Our sewer crawler's air motor needs a disc that grinds off roots and protruding clay or plastic pipe ends, with its rim and its front edge.

The spindle, measured from its 20 mm shoulder: 12 mm across as far as 9 mm, with a 4 mm keyway, then an M10 thread up to 16 mm. A thin M10 nut, 16 across flats and 5 high, holds the disc. The motor's angle head is 54 mm across and ends 1 mm behind the shoulder; the disc must cut well clear of it. The spindle can't be locked, so the disc itself must offer a hold while the nut is turned.

Free speed is 4,400 rpm; torque is 2 N m at full power and 4 N m at stall. The feed is 40 N, or 130 N if the crawler jams. Nut and thread must not touch the wall before the cutting edges do. It works wet. 25 a year, plus spares.

Roots, clay and grit blunt plain steel, so 24 carbide tips do the cutting, brazed into a body of 42CrMo4. The body is turned from tempered bar, the tip seats are milled, and it is zinc-plated after brazing.

At 100 mm over the tips, the rim stands 23 mm outside the angle head. The disc is 3 mm thick and the tips are 5 wide, so each side has 1 mm of clearance in the cut. Every tip has a small gullet ahead of it for chips.

A 40 mm hub sets the disc 13 mm ahead of the shoulder. Two flats on it, 36 across, take a spanner behind the disc.

In front, a recess 26 wide and 6.5 deep leaves 9.5 mm for the nut to clamp. The nut then ends at 14.5 and the thread at 16, while the tips reach 17, so the tips touch first. A 4 mm keyway carries the stall torque, 4 / 0.006 = 670 N.

The model, in CadQuery:

```python
"""Cutter disc. The body of a carbide-tipped disc; its nut lies below the tips, and a spanner holds its flats. z = 0 lies on the spindle's shoulder."""

from math import radians, tan
import cadquery as cq

KEYWAY = {4: (2.5, 1.8), 5: (3, 2.3), 6: (3.5, 2.8)}  # DIN 6885: depth in the shaft and in the hub
DISC_D, DISC_TEETH, DISC_BODY, DISC_T = 100, 24, 98, 3
DISC_HUB, DISC_FLATS, DISC_RECESS = (40, 16), 36, (26, 6.5)
TIP_T = 3
TIP_SEAT = 44.5
GULLET_R = 1.5
GULLET_W = 5
GULLET_SLOPE = 33


def hub_keyway(d, width):
    """A keyway on the +X side of a bore along Z."""
    return cq.Workplane("XY").box(d / 2 + KEYWAY[width][1], width, 400, centered=(False, True, True))


SPINDLE_D = 12
DISC_GRIP = DISC_HUB[1] - DISC_RECESS[1]


def gullet():
    """The seat of a tip, and the room for chips ahead of it."""
    rim, front = DISC_D / 2 + 1, GULLET_W - TIP_T
    corners = [
        (rim, -TIP_T),
        (TIP_SEAT, -TIP_T),
        (TIP_SEAT, front),
        (rim, front + (rim - TIP_SEAT) * tan(radians(GULLET_SLOPE))),
        (rim, -TIP_T),
    ]
    return cq.Sketch().polygon(corners).vertices("<X").fillet(GULLET_R)


(hub, front), recess = DISC_HUB, DISC_RECESS[0]
disc = (
    cq.Workplane("XZ")
    .polyline([
        (SPINDLE_D / 2, 0.4),
        (SPINDLE_D / 2 + 0.4, 0),
        (hub / 2 - 1, 0),
        (hub / 2, 1),
        (hub / 2, front - DISC_T),
        (DISC_BODY / 2, front - DISC_T),
        (DISC_BODY / 2, front),
        (recess / 2, front),
        (recess / 2, DISC_GRIP),
        (SPINDLE_D / 2, DISC_GRIP),
    ])
    .close()
    .revolve(360, (0, 0, 0), (0, 1, 0))
)

tooth_gap = cq.Workplane("XY").placeSketch(gullet()).extrude(front).val()
gullets = cq.Workplane("XY").polarArray(0, 0, 360, DISC_TEETH).eachpoint(lambda loc: tooth_gap.moved(loc))
flats = (
    cq.Workplane("XY")
    .rarray(1, DISC_FLATS + hub / 4, 1, 2)
    .rect(hub, hub / 4)
    .extrude(front - DISC_T)
)

result = disc.cut(gullets).cut(flats).cut(hub_keyway(SPINDLE_D, 4))
```
